Design the screw terminal that joins an earth wire to the power board of a car charger. Two stand on each board, one for the incoming earth and one for the outgoing, with board copper between them.

Measure from the screw's axis at the board's top face. The board is 1.6 mm thick and has four 2.9 mm solder holes, at ±3.8 mm in x and ±8.9 mm in y. A ring lug for 6 mm² wire, 1 mm thick, seats 8 mm above the board. An M4 x 6 screw holds it through a conical washer, 9 mm across and 1 mm thick. The second terminal's axis is 16 mm away in x.

Normally no current flows. In a 3 kA fault the upstream breaker may let through about 26,000 A²s. The screw's pressure must not rest on the solder. The closed case hangs outdoors. We need 40,000 a year.

The terminal must carry a short, heavy fault current and take a screw's pressure and torque. I stamp it as a bridge from 1.2 mm brass, which conducts, bends and solders well, and tin it.

Each leg ends in two tags, 2.4 mm wide, which pass 1.6 mm through the board. If one leg took the whole fault, its tags would have 5.8 mm²: 26,000 / 5.8² = 770 A²s/mm⁴, a rise of about 15 K in brass. Between the tags the leg stands on the board, so the screw's pressure bypasses the solder. The four spread tags resist its torque.

An M4 thread would get under two turns in 1.2 mm, so a 5.4 mm hole takes a self-clinching nut from below. The land widens there from 10 to 14 mm, which leaves 4.3 mm of brass beside the hole when the nut is pressed in. It ends 1.1 mm before the bends, whose inside radius is one thickness. Neighbouring lands stay 2 mm apart.

The model, in CadQuery:

```python
"""Terminal. Bridge with a wide land for an M4 self-clinching nut and four solder tags; z from the top of the board."""

import cadquery as cq

TERMINAL_T = 1.2
TERMINAL_W = 10
TERMINAL_L = 19
TERMINAL_H = 8
TAG_W = 2.4
TAG_L = 3.2
CLINCH_HOLE = 5.4
CLINCH_LAND = (14, 12)
ON_BASE = (True, True, False)

base = cq.Workplane("XY", origin=(0, 0, -TAG_L))

inside = (
    base.box(TERMINAL_W, TERMINAL_L - 2 * TERMINAL_T, TERMINAL_H + TAG_L - TERMINAL_T, centered=ON_BASE)
    .edges("|X and >Z")
    .fillet(TERMINAL_T)
)
tag_gap = base.box(TERMINAL_W - 2 * TAG_W, TERMINAL_L, TAG_L, centered=ON_BASE)
land = cq.Workplane("XY", origin=(0, 0, TERMINAL_H - TERMINAL_T)).box(*CLINCH_LAND, TERMINAL_T, centered=ON_BASE)

result = (
    base.box(TERMINAL_W, TERMINAL_L, TERMINAL_H + TAG_L, centered=ON_BASE)
    .edges("|X and >Z")
    .fillet(2 * TERMINAL_T)
    .cut(inside)
    .cut(tag_gap)
    .union(land)
    .faces(">Z")
    .workplane(origin=(0, 0, TERMINAL_H))
    .hole(CLINCH_HOLE, TERMINAL_H)
)
```
